This part closes the outer side of a gantry truck against slag and dust, and it comes off whenever the drive inside is pulled out sideways. The truck's flat side is 1,235 mm long; measured from its middle and its lower edge, two axle ends stand 30 mm out from it, 492.5 mm to each side and 60 mm up, its openings reach up to 255 mm, and a weld seam runs along it at 277 mm. The side and the truck's two end plates can be given threads, and the end plates can be cut to any section you choose; 200 are needed a year.

A flat sheet can't be used, because the axle ends stand 30 mm out. I fold the cover from 1.5 mm DC01 so that its lower face is 46 mm from the truck's side, which leaves 16 mm in front of the axles.

That face rises to 202 mm. A slope then leads back to the truck at 253 mm, so slag and dust slide off instead of lying on a ledge. Above it a flat strip rests on the truck up to 272 mm. It laps the openings by 17 mm and ends 5 mm below the middle of the weld seam. The weld's bead is about 6 mm wide, so it stays 2 mm clear of the strip. A strip up to 276 mm would lap 4 mm more, but the bead would reach 2 mm under it and hold it off the truck, unless the seam were ground flush.

The two bends run the full length and stiffen the thin sheet. Eight M5 screws hold it: four along the top strip, and two at each end, one in the slope and one near the bottom. The end plates are cut to the cover's inner outline and close its ends. They are only 8 mm thick, and the end screws stand 23.5 mm in from the cover's ends, so those four go into tapped lugs welded to the plates' inner faces. The cover's eight holes are 6.6 mm, as a welded truck won't match a folded sheet exactly. Laser cutting and folding need no tool of their own. The cut edges are broken by 0.3 mm before powder coating.

The part in OpenSCAD (millimetres):

```openscad
// Side cover. x = 0 is the middle of the truck's width, so the truck's flat side is at x = 100; y = 0 is the middle of its length and z = 0 its lower edge.

$fn = 96;

CLEAR_6 = 6.6;  // clearance hole, ISO 273
EDGE_BREAK = 0.3;  // on the cut edges of pieces that are too large to tumble
TRUCK_W = 200;
NOSE_Y = -705;
TAIL_Y = 530;
TRUCK_L = TAIL_Y - NOSE_Y;
BULGE_X = 146;
BULGE_Z = 202;
BULGE_TOP = 253;
COVER_T = 1.5;
COVER_TOP = 272;  // the top stays 2 below the weld's bead
COVER_SCREW_Z = 264;
COVER_LOW_Z = 22;
COVER_SLOPE = 20;
COVER_YS = [for (k = [0:3]) 396 * (k - 1.5)];

eps = 0.01;
bend = atan2(BULGE_X - TRUCK_W / 2, BULGE_TOP - BULGE_Z);
bend_steps = 12;

// A point at radius r and angle a about c, in the xz plane.
function polar(c, r, a) = c + r * [cos(a), sin(a)];

// The sheet's inner face from top to bottom: [x, z] and the angle of its normal.
// Both bends have an inner radius of COVER_T.
upper_bend = [TRUCK_W / 2 + 2 * COVER_T, BULGE_TOP + 2 * COVER_T * tan(bend / 2)];
lower_bend = [BULGE_X - COVER_T, BULGE_Z - COVER_T * tan(bend / 2)];
line = concat(
    [[[TRUCK_W / 2, COVER_TOP], 0]],
    [for (i = [0:bend_steps]) let (a = bend * i / bend_steps)
        [polar(upper_bend, -2 * COVER_T, a), a]],
    [for (i = [0:bend_steps]) let (a = bend * (1 - i / bend_steps))
        [polar(lower_bend, COVER_T, a), a]],
    [[[BULGE_X, 0], 0]]
);

// Section across the sheet, [depth from the inner face, y], with its end edges broken.
function section(t, l, e) = [
    [0, e - l / 2], [e, -l / 2], [t - e, -l / 2], [t, e - l / 2],
    [t, l / 2 - e], [t - e, l / 2], [e, l / 2], [0, l / 2 - e]
];

// Sweeps a section along the line of a folded sheet.
module folded(line, ring) {
    n = len(ring);
    last = len(line) - 1;
    polyhedron(
        points = [for (s = line, q = ring) let (p = polar(s[0], q[0], s[1])) [p[0], q[1], p[1]]],
        faces = concat(
            [for (i = [1:n - 2]) [0, i + 1, i]],
            [for (k = [0:last - 1], i = [0:n - 1])
                let (a = k * n + i, b = k * n + (i + 1) % n)
                    [a, b, b + n]],
            [for (k = [0:last - 1], i = [0:n - 1])
                let (a = k * n + i, b = k * n + (i + 1) % n)
                    [a, b + n, a + n]],
            [for (i = [1:n - 2]) [last * n, last * n + i, last * n + i + 1]]
        ),
        convexity = 6
    );
}

// Breaks a straight edge along y.
module break_edge(x, z, size) {
    translate([x, 0, z])
        rotate([90, 0, 0])
            cylinder(r = size, h = TRUCK_L + 2 * eps, center = true, $fn = 4);
}

// A screw's hole, its axis tilted up from x.
module screw_hole(x, y, z, tilt = 0) {
    translate([x, y, z])
        rotate([0, 90 - tilt, 0])
            cylinder(d = CLEAR_6, h = 4 * COVER_T, center = true);
}

// Where the side cover's screws enter the truck: in the wall, and in the lugs.
module cover_seats() {
    for (y = COVER_YS)
        screw_hole(TRUCK_W / 2, y, COVER_SCREW_Z);

    slope = polar([BULGE_X, BULGE_Z], COVER_SLOPE, bend + 90);
    for (y = [COVER_YS[0], COVER_YS[3]]) {
        screw_hole(slope[0], y, slope[1], bend);
        screw_hole(BULGE_X, y, COVER_LOW_Z);
    }
}

difference() {
    folded(line, section(COVER_T, TRUCK_L, EDGE_BREAK));
    cover_seats();
    for (x = [0, COVER_T]) {
        break_edge(TRUCK_W / 2 + x, COVER_TOP, EDGE_BREAK);
        break_edge(BULGE_X + x, 0, EDGE_BREAK);
    }
}
```
